Behind a small hatch, a serving robot has its charging socket and main switch. One part should carry both, and the hatch. Datum: z = 0 on the deck it stands on, x = 0 in the middle, y = 0 at the faces of two magnets, y positive into the robot.

- Deck: M4 threads at (±30, 12).
- Socket: GX20, 20 mm thread with nut.
- Switch: 22 mm neck with an anti-turn key to IEC 60947-5-1, body 43 mm square behind the panel. Its knob ends 20 mm in front of the panel's rear face.
- Both must be reachable through an opening 122.4 × 52.6 mm, centred 46.1 mm up.
- Hatch: swings on two 3 mm pins at y 9.5, z 59.5, which point inward from lugs at x ±48.5. It opens 90°, and this part must stop it there. When it is shut, the upper edge of its back lies 11 mm above the pins' axis and, at x ±47, 3.1 mm in front of it.
- Magnets, 6 mm across, at z 27 (hatch) and 13.5 (a service panel) need something to hold on.
- Nothing may pass y = 0.
- Plugging in may push with 100 N.
- 2,000 a year.

The magnets need steel, and everything else here needs thin panel, so one sheet of 2 mm mild steel can do all the jobs. It is laser-cut and given four bends.

The upright face carries socket and switch side by side, 46 mm apart and 42 mm up. It stands 23.5 mm behind the magnets' plane, so the knob ends 5.5 mm short of it. The switch's hole is 22.5 mm with a key notch, which stops the body turning with the knob.

The foot runs forward from the face to its screws, and a 28 mm wide tab turns up from its front edge. That tab is the strike for both magnets. Two ears fold forward from the sides for the hinge; their 3.2 mm holes are drilled in line after bending, since folded holes would not line up well enough. At 90° the upper edge of the hatch's back has swung to 11 mm behind the pins' axis and 3.1 mm above it. The ears' top edges, 3 mm above the axis, stop it there, but for 0.1 mm of play.

A 100 N push at 42 mm gives 4.2 N·m. Across the foot's screw line that is about 80 N/mm². Zinc plating keeps the strike magnetic and clean.

CAD program (CadQuery, mm):

```python
"""Socket bracket. It holds the charging socket and the main switch, and has the hatch's hinge ears and the magnets' strike.
It is drawn in its place in the robot: the brief's origin lies at (0, -229.5, 222) here, and the axes point the same way."""

import cadquery as cq

CLEAR = {3: 3.4, 4: 4.5, 5: 5.5, 6: 6.6}  # clearance holes, ISO 273 medium
HINGE_Y = -220
HINGE_Z = 281.5
HINGE_D = 3
HINGE_PLAY = 0.2
MAGNET_Z = 249
DECK_Z = 152
DECK_T = 6
BRACKET_T = 4
LIGHT_T = 2
DECK_TOP = DECK_Z + DECK_T
PILLAR_H = 60
SHELF_Z = DECK_TOP + PILLAR_H  # underside of the deck that the bracket stands on
SHELF_TOP = SHELF_Z + BRACKET_T
SOCKET_Y, SOCKET_HALF, SOCKET_Z, SOCKET_TOP, STRIKE_Y, STRIKE_HALF = -206, 44, 264, 291, -229.5, 14
SOCKET_SCREWS = [(-30, -217.5), (30, -217.5)]
INLET_X, INLET_HOLE = -23, 20.2  # GX20 socket
CAM_X, CAM_HOLE, CAM_KEY = 23, 22.5, (3.2, 12.85)  # the main switch: 22 mm panel hole with key notch to IEC 60947-5-1

t, low = LIGHT_T, SHELF_TOP + 2 * LIGHT_T
back = SOCKET_Y + t
shelf_end = STRIKE_Y + 2 * t

# Panel and shelf, bent from one sheet
bracket = (
    cq.Workplane("YZ")
    .moveTo(back, SOCKET_TOP)
    .lineTo(back, low)
    .tangentArcPoint((-2 * t, -2 * t))
    .lineTo(shelf_end, SHELF_TOP)
    .lineTo(shelf_end, SHELF_TOP + t)
    .lineTo(SOCKET_Y - t, SHELF_TOP + t)
    .tangentArcPoint((t, t))
    .lineTo(SOCKET_Y, SOCKET_TOP)
    .close()
    .extrude(SOCKET_HALF, both=True)
    .edges("|Y and >Z")
    .fillet(3)
    .edges("|Z and <Y")
    .fillet(4)
)

# The magnets' strike, which folds up from the shelf
strike = (
    cq.Workplane("YZ")
    .moveTo(STRIKE_Y + t, MAGNET_Z + 5)
    .lineTo(STRIKE_Y + t, low)
    .tangentArcPoint((t, -t))
    .lineTo(shelf_end + t, SHELF_TOP + t)
    .lineTo(shelf_end + t, SHELF_TOP)
    .lineTo(shelf_end, SHELF_TOP)
    .tangentArcPoint((-2 * t, 2 * t))
    .lineTo(STRIKE_Y, MAGNET_Z + 5)
    .close()
    .extrude(STRIKE_HALF, both=True)
    .edges("|Y and >Z")
    .fillet(4)
)
bracket = bracket.union(strike)

# Hinge ears
ear_x, ear_y = SOCKET_HALF + t, SOCKET_Y - t
ear_low, ear_top = HINGE_Z - 3 * HINGE_D, HINGE_Z + HINGE_D
tip = HINGE_Y - HINGE_D
bend = (
    cq.Workplane("XY", origin=(0, 0, ear_low))
    .moveTo(SOCKET_HALF - t, back)
    .lineTo(SOCKET_HALF, back)
    .tangentArcPoint((2 * t, -2 * t))
    .lineTo(ear_x + t, ear_y - t)
    .lineTo(ear_x, ear_y - t)
    .lineTo(ear_x, ear_y)
    .tangentArcPoint((-t, t))
    .lineTo(SOCKET_HALF - t, SOCKET_Y)
    .close()
    .extrude(ear_top - ear_low)
)
ear = (
    cq.Workplane("YZ", origin=(ear_x, 0, 0))
    .polyline([
        (ear_y, ear_low),
        (ear_y - 5, ear_low),
        (tip, HINGE_Z - HINGE_D),
        (tip, ear_top),
        (ear_y, ear_top),
    ])
    .close()
    .extrude(t)
)
for y, z, r in [(ear_y - 5, ear_low, 2), (tip, HINGE_Z - HINGE_D, 2.5), (tip, ear_top, HINGE_D)]:
    ear = ear.edges(cq.selectors.NearestToPointSelector((ear_x + t / 2, y, z))).fillet(r)
ear = ear.union(bend)
bracket = bracket.union(ear).union(ear.mirror("YZ"))

# Hinge pin
bracket = bracket.cut(
    cq.Workplane("YZ").center(HINGE_Y, HINGE_Z).circle((HINGE_D + HINGE_PLAY) / 2).extrude(60, both=True)
)

# Charging socket and main switch
panel = cq.Workplane("XZ", origin=(0, back, 0))
inlet = panel.center(INLET_X, SOCKET_Z).circle(INLET_HOLE / 2).extrude(t)
cam = cq.Workplane("XZ", origin=(CAM_X, back, SOCKET_Z)).circle(CAM_HOLE / 2).extrude(t)
key = (
    cq.Workplane("XZ", origin=(CAM_X, back, SOCKET_Z + CAM_KEY[1] / 2))
    .rect(*CAM_KEY)
    .extrude(t)
    .edges("|Y")
    .fillet(0.5)
)
bracket = bracket.cut(inlet).cut(cam.union(key))

# Screws to the deck
bracket = bracket.cut(
    cq.Workplane("XY", origin=(0, 0, SHELF_TOP)).pushPoints(SOCKET_SCREWS).circle(CLEAR[4] / 2).extrude(t)
)

result = bracket
```
